Between a cart wheel and its inboard bearing we need a distance piece that passes side thrust from one to the other. Measured along the axle from the wheel's middle, the wheel's face lies at 42 mm and the bearing's inner ring begins at 62 mm. The wheel's bore is 50 mm with a 1 mm chamfer; its keyway, 14 mm wide and reaching 28.8 mm from the axis, runs out through this face. The axle here is 40.02 mm in diameter, ground for the bearing, and the piece must slide over it by hand. The inner ring's face is 52 mm across; the stationary outer ring begins at 66 mm and must not be touched, nor must the seal between the two, which lies 2 mm behind the inner ring's face. Allow for 5.5 kN of thrust. It turns with the axle at about 11 rev/min. We build 24 a year.

The length is given: 20 mm from face to face. The bore is 40.1 mm, which leaves 0.08 mm on the ground journal, enough to slide on without marking it.

The outside is the real choice. It must reach well beyond the wheel's chamfered bore, which opens to 52 mm, and stay inside the outer ring at 66 mm. At 60 mm it does both, with 3 mm to spare all round the bearing. It reaches over the seal, but stays 2 mm in front of it. After its own 1 mm chamfer it bears on the wheel between 52 and 58 mm, less the keyway, about 480 mm², so 5.5 kN gives 11.5 MPa.

I turn it from C45 bar and black it. Both faces should be finished in one clamping so that they are parallel. The chamfers at both mouths help it over the shaft's steps.

The part in FreeCAD (millimetres):

```python
"""Wheel spacer."""

import FreeCAD as App
import Part
from FreeCAD import Vector

LEAD_IN = 1
PLATE_T = 12
WEB_OFFSET = 84
WHEEL_W = 84
JOURNAL = 40
COLLAR_D = 60
WHEEL_BEARING = (JOURNAL, 80, 28)
WEB_FACE = WEB_OFFSET + PLATE_T / 2
BEARING_AT = WEB_FACE - WHEEL_BEARING[2]

base = Vector(0, 0, WHEEL_W / 2)
length = BEARING_AT - WHEEL_W / 2

spacer = Part.makeCylinder(COLLAR_D / 2, length, base)
spacer = spacer.cut(Part.makeCylinder((JOURNAL + 0.1) / 2, length, base))

# a lead-in at each end and each mouth
rims = [e for e in spacer.Edges if isinstance(e.Curve, Part.Circle)]
spacer = spacer.makeChamfer(LEAD_IN, rims)

result = spacer
Part.show(result)
```
